- Supports the free end of a screw compressor on two rubber mounts. The motor at the other end has feet of its own.
- Datum: centre of a machined pad under the compressor, 100 x 56 mm, facing down. It has two M12 threads, 44 mm apart and 20 mm deep.
- Mounts: 190 mm apart, in line with those threads and centred on them. Their flat tops lie 80 mm below the pad, each with an M12 thread from above.
- Load: up to 1.2 kN on each mount, which is its rating. Motor torque stays within the bolted drive train and does not reach the mounts.
- All four bolts must be reached with a spanner.
- Surroundings: oil mist and dust; the compressor runs at about 85 °C.
- Quantity: 200 a year.

One pad has to stand on two mounts that are wider apart and 80 mm lower. A hat-shaped bracket does this with four bends: its top bolts to the pad, and its two brims rest on the mounts. It is laser-cut from S235 and bent, with no casting or weld.

The legs stand 108 mm apart inside. That leaves room for a spanner on the two upper bolts, and the brims stay open from above for the mount bolts.

Thickness follows from bending. The top's flat ends 46.5 mm from the middle, so each mount pushes on a lever of 95 - 46.5 = 48.5 mm. The bracket is 60 mm wide. At 6 mm thick, the stress there is 1,200 x 48.5 / (60 x 6² / 6) = 162 MPa, below the yield of 235.

Powder coating keeps off rust.

The part in FreeCAD (millimetres):

```python
"""Air end foot."""

import FreeCAD as App
import Part
from FreeCAD import Vector

MOTOR_H = 180
FOOT_AT = (50, 122, -100)
AIR_END_FOOT_T, AIR_END_FOOT_SPAN, AIR_END_BOLT_PITCH = 6, 190, 44
CLEAR = {4: 4.5, 5: 5.5, 6: 6.6, 8: 9, 10: 11, 12: 13.5, 16: 17.5}
Y = Vector(0, 1, 0)


def grid(dx, dy, z=0):
    """The corners of a rectangle, or the ends of a line if one side is 0."""
    return [Vector(x, y, z) for x in sorted({-dx / 2, dx / 2}) for y in sorted({-dy / 2, dy / 2})]


AIR_END_FOOT_HOLES = grid(AIR_END_BOLT_PITCH, 0)
AIR_END_MOUNTS = grid(AIR_END_FOOT_SPAN, 0, -MOTOR_H - FOOT_AT[2])


def pierce(shape, d, *places):
    """Holes through the sheet that lies at each place."""
    return shape.cut([Part.makeCylinder(d / 2, 16, p - Vector(0, 0, 8)) for p in places])


def bend_radius(t):
    return t if t < 6 else 1.25 * t


def folded(line, t, start, end):
    """Sheet folded along a line, with the metal on its left."""
    near = [Vector(x, start, z) for x, z in line]
    left = [(b - a).normalize().cross(Y) for a, b in zip(near, near[1:])]
    far = [p + (m + n) * (t / (1 + m.dot(n))) for p, m, n in zip(near, [left[0], *left], [*left, left[-1]])]
    section = Part.Face(Part.makePolygon([*near, *far[::-1], near[0]]))
    sheet = section.extrude(Y * (end - start))

    inner, outer = [], []
    for a, b, m, n in zip(near[1:], far[1:], left, left[1:]):
        if m.cross(n).y > 0:
            a, b = b, a
        outer.append(a)
        inner.append(b)
    for corners, radius in ((inner, bend_radius(t)), (outer, bend_radius(t) + t)):
        middles = [p + Y * ((end - start) / 2) for p in corners]
        edges = [e for e in sheet.Edges if any(e.CenterOfMass.distanceToPoint(p) < 0.001 for p in middles)]
        sheet = sheet.makeFillet(radius, edges)
    return sheet


low = -MOTOR_H - FOOT_AT[2]
half = [(-AIR_END_FOOT_SPAN / 2 - 28, low), (-54, low), (-54, -AIR_END_FOOT_T)]
part = folded(half + [(-x, z) for x, z in half[::-1]], AIR_END_FOOT_T, -30, 30)
part = pierce(part, CLEAR[12], *AIR_END_FOOT_HOLES, *AIR_END_MOUNTS)

result = part
Part.show(result)
```
